On the rim of a steel handwheel sits a turning grip, held by a shoulder screw. The rim is a tube of 22 mm with a 2 mm wall, too thin for a thread, so the screw needs a boss.

Datum is the tube's centre line; z runs along the wheel's axis towards the operator. The tube has a 16 mm hole in its outer wall. Its far inner wall lies at z -9.

The shoulder screw has a 12 mm shoulder and an M10 thread 16 mm long. Its shoulder must seat at z 16. The operator pulls with up to 360 N, at about z 58, in any direction across the screw. The wheel is welded and then painted, and lives outdoors. One per wheel, 300 wheels a year.

Welding to the rim decides the material: mild steel S235, turned from bar and painted together with the wheel.

The boss is a stepped bush. Its shank, 15.9 mm across, drops into the rim's hole and centres the boss while it is welded. A jig must hold the height, or the head drops 0.5 mm onto the tube's crest and the seat ends up at z 15.5. The shank reaches to z -4, still 5 mm clear of the tube's far wall. A head of 20 mm starts at z 11.5, just above the tube's crest. At the crest the weld joins the head's edge to the tube; at the tube's sides, where that edge stands 6.9 mm above the wall, it runs under the head, between shank and tube. The head's top at z 16 is the seat for the screw's shoulder.

The bore is 10 mm for the M10 thread and runs through all 20 mm, so the screw's 16 mm fit.

Just under the head the pull bends the shank with 360 N × 46.5 mm = 16.7 N·m. The ring of 15.9 by 10 mm has a modulus of 333 mm³, so the stress is about 50 MPa.

The part in CadQuery (millimetres):

```python
"""Grip boss."""

import cadquery as cq

FIT = 0.1  # the usual play, as of a spigot in its bore
BOSS_D, BOSS_HEAD_D, BOSS_Z = 16, 20, (-4, 11.5, 16)

foot, seat, top = BOSS_Z

result = (
    cq.Workplane("XY", origin=(0, 0, foot))
    .circle((BOSS_D - FIT) / 2)
    .extrude(seat - foot)
    .faces("<Z")
    .edges()
    .chamfer(0.5)
    .faces(">Z")
    .workplane()
    .circle(BOSS_HEAD_D / 2)
    .extrude(top - seat)
    .faces(">Z")
    .workplane()
    .hole(10)
)
```
